Between the finger roots and the palm shell of a prosthetic hand, a cover has to close the front of the palm. It carries no load. Datum: middle knuckle; x to the little finger, y to the wrist, z from the hand's back; mm.

- Knuckle axes at z 23: (−22.5,1.5), (0,0), (24,−0.5), (46,1.5), turned −4°, 0°, 5°, 10°.
- Round each axis a finger root 17.8 wide, narrowing to 13.6 at its rear end, sweeps a radius of 8.9; its middle, 10.4 wide, sweeps 10.5.
- Behind each axis runs a fixed drive, top at z 31. Where the cover crosses it, it is 13 wide up to z 15.2 and 10 wide above. The link that moves the finger runs in it, and stays below z 31 from 9.7 behind the axis on.
- Palm shell, 2 thick: outside from x −30.5 to 53.2, top z 40.8, upper corner radii 10 (thumb side) and 6. Its front edge runs through (−36,14), (−15,12), (25,12), (58,16).
- Frame below, top at z 13: M2 screws come up 4 mm at (−10.8,14.5) and (33.2,14.5).
- Worn daily, touched, splashed.
- Quantity: 150 a year.

The four passages are turned only about z and open downwards, so a plain two-part mould could form this shape, but 150 a year would hardly pay even for that. I have it laser-sintered in PA12 and painted black.

The visible part follows the shell's section but lies 0.6 mm lower, so a small mismatch between the two does not show. It stops 0.25 mm short of the shell's edge. From there a tongue runs on under the shell to y 18.5, with 0.5 mm of room, and shields the joint from dirt above z 15.5.

Each finger root gets a scallop 19 mm wide that reaches 9.7 mm behind the axis. That leaves 0.6 mm at each side and 0.8 mm behind the moving root, whose higher middle turns into the passage for the drive. The scallop's corners have a radius of 4 mm, which leaves 0.6 mm there too; 5 mm would leave only 0.3 mm, where a sintered and painted part may rub. The passages have 0.25 mm of clearance over the drives, at their sides and beside their 13 mm feet. Two 3 mm holes from below take heat-set M2 inserts. The upper front edge is rounded to 6 mm between the fingers. That does not reach the scallops' upper rims, most of the edge that hands touch, so these are filed to a radius of 0.5 mm before the bar is painted.

Passages as wide as the feet all the way up would leave a slit of 1.75 mm beside each drive above z 15.2, and without outer walls the gap to the shell would be 1.8 mm (thumb side) and 2.5 mm. So from 11.3 mm behind each axis on, clear of the moving root, all four passages narrow to 10.5 mm above z 15.5. The outer two have a wall outside as well, at least 1 mm thick at the thumb side and 1.5 mm at the other. Further forward, and beside the feet, these two are open at the side; there the feet leave 0.3 mm (thumb side) and 1 mm to the shell. The roof over the drives has no slot for the link, which stays below it. Each drive's own slot for the link, 2.7 mm wide and 9 mm high, still leads inside, and the bar cannot close it, because the link moves there. Water can also creep through the remaining gaps. So the bar keeps off most splashes but does not seal, and the circuit board inside needs a protective lacquer.

The model, in build123d, shows the scallops' rims before they are filed:

```python
"""Knuckle bar."""

import math
from build123d import *

CUT = Mode.SUBTRACT
KEEP = Mode.INTERSECT
PRINT_GAP = 0.25
KNUCKLE_Z = 23  # above the back of the hand
FINGERS = {"index": (-22.5, 1.5, -4), "middle": (0, 0, 0), "ring": (24, -0.5, 5), "little": (46, 1.5, 10)}  # x, y, fan
BASE_W = 13
BASE_TOP = 8
BASE_END = 50
NOSE_W = 10  # the drive above its feet
PALM_ROWS = [(1, -29.5, 52, 6.5, 40.8, 10, 6, 11, 11), (6, -30.3, 53, 2.5, 40.8, 10, 6, 11, 11), (14, -30.5, 53.2, 0.2, 40.8, 10, 6, 11, 11), (28, -30.8, 52.2, 0, 40.8, 10, 6, 12, 11),
             (46, -31.2, 49.6, 0, 40.8, 10, 6, 13, 11), (64, -31.4, 46.6, 0, 40.8, 11, 6, 14, 12), (76, -30.8, 43.4, 0, 41.2, 13, 8, 16, 15), (86, -28.4, 36.5, 0.3, 45, 18, 16, 20, 19),
             (95, -23.4, 25.6, 1.1, 49.9, 24, 24, 24, 24)]
WALL = 2
SHELL_FRONT = [(-36, 14), (-15, 12), (25, 12), (58, 16)]
INSERT_D, INSERT_L = 3, 4  # M2 heat-set insert
BAR_FRONT = [(-36, 10), (-11, 7.8), (12, 6.8), (35, 8), (58, 12)]
BAR_BACK, BAR_STEP, BAR_SCALLOP = 18.5, 0.6, (19, 9.7, 4)  # the scallops' upper rims are filed to a radius of 0.5 before painting
ROOT_ROOM, FOOT_TOP = 11.3, -7.5  # y and z from the knuckle axis: behind the one and above the other, the passages are narrow
BAR_SCREWS = [(-10.8, 14.5), (33.2, 14.5)]
CHASSIS_TOP = 13


def across(x=0):
    """Sketch plane for (y, z); it extrudes towards +x."""
    return Plane.YZ.offset(x)


def upright(y=0):
    """Sketch plane for (x, z); it extrudes towards -y."""
    return Plane.XZ.offset(-y)


def level(z=0):
    return Plane.XY.offset(z)


def polar(length, angle, start=(0, 0)):
    return start[0] + length * math.cos(math.radians(angle)), start[1] + length * math.sin(math.radians(angle))


def heading(a, b):
    return math.degrees(math.atan2(b[1] - a[1], b[0] - a[0]))


def closed(plane, runs):
    """A face through sharp points and three-point arcs, joined by lines."""
    edges = []
    for run, following in zip(runs, runs[1:] + runs[:1]):
        if len(run) == 3:
            edges.append(Edge.make_three_point_arc(*run))
        if math.dist(run[-1], following[0]) > 1e-6:
            edges.append(Edge.make_line(run[-1], following[0]))
    face = Face(Wire(edges))
    return plane * (face if face.normal_at().Z > 0 else -face)


def outline(plane, corners):
    """A polygon of (u, v) or (u, v, fillet radius)."""
    runs = []
    for before, corner, after in zip(corners[-1:] + corners[:-1], corners, corners[1:] + corners[:1]):
        if len(corner) == 2 or not corner[2]:
            runs.append([corner[:2]])
            continue
        back, radius = heading(corner, before), corner[2]
        half = ((heading(corner, after) - back + 180) % 360 - 180) / 2
        leg, sag = radius / math.tan(math.radians(abs(half))), radius / math.sin(math.radians(abs(half))) - radius
        runs.append([polar(leg, back, corner), polar(sag, back + half, corner), polar(leg, back + 2 * half, corner)])
    return closed(plane, runs)


def block(plane, u0, u1, v0, v1, radius=0):
    return outline(plane, [(u0, v0, radius), (u1, v0, radius), (u1, v1, radius), (u0, v1, radius)])


def discs(plane, d, *centres):
    return [plane * Pos(*centre) * Face(Wire.make_circle(d / 2)) for centre in centres or [(0, 0)]]


KNUCKLES = [Pos(x, y, KNUCKLE_Z) * Rot(0, 0, fan) for x, y, fan in FINGERS.values()]


def palm_section(y, x0, x1, z0, z1, radii):
    return outline(upright(y), [(x0, z1, radii[0]), (x0, z0, radii[3]), (x1, z0, radii[2]), (x1, z1, radii[1])])


def ahead_of(edge, z, shift=0):
    """All that lies on the fingers' side of an edge seen from above."""
    return outline(level(z), [(edge[0][0], -20), (edge[-1][0], -20), *[(x, y + shift) for x, y in edge[::-1]]])


_, x0, x1, z0, z1, *radii = PALM_ROWS[2]
inside = lambda inset: palm_section(BAR_BACK, x0 + inset, x1 - inset, z0, z1 - inset, [r - inset for r in radii])
width, depth, radius = BAR_SCALLOP
with BuildPart() as bar:
    extrude(inside(BAR_STEP), BAR_BACK)
    extrude(ahead_of(SHELL_FRONT, -1, -PRINT_GAP), 2 * z1, mode=KEEP)
    extrude(inside(WALL + 2 * PRINT_GAP), BAR_BACK)
    extrude(outline(across(), [(BAR_BACK, CHASSIS_TOP), (BAR_BACK, z1), (BAR_FRONT[2][1] - 0.5, z1, 6), (BAR_FRONT[2][1] - 0.5, CHASSIS_TOP)]), 60, both=True, mode=KEEP)
    extrude(ahead_of(BAR_FRONT, 0), z1, mode=CUT)
    for knuckle, left, right in zip(KNUCKLES, (2, 1, 1, 1), (1, 1, 1, 2)):
        extrude(block(Plane(knuckle), -width / 2, width / 2, -depth, depth, radius), z1, both=True, mode=CUT)
        for end, top in ((ROOT_ROOM, BASE_TOP + PRINT_GAP), (BASE_END, FOOT_TOP)):  # wide for the moving root and for the drive's feet
            extrude(block(Plane(knuckle).offset(top), -left * BASE_W / 2 - PRINT_GAP, right * BASE_W / 2 + PRINT_GAP, 0, end), -z1, mode=CUT)
        extrude(block(Plane(knuckle).offset(BASE_TOP + PRINT_GAP), -NOSE_W / 2 - PRINT_GAP, NOSE_W / 2 + PRINT_GAP, 0, BASE_END), -z1, mode=CUT)
    extrude(discs(level(CHASSIS_TOP), INSERT_D, *BAR_SCREWS), INSERT_L + 2, mode=CUT)

result = bar.part
```
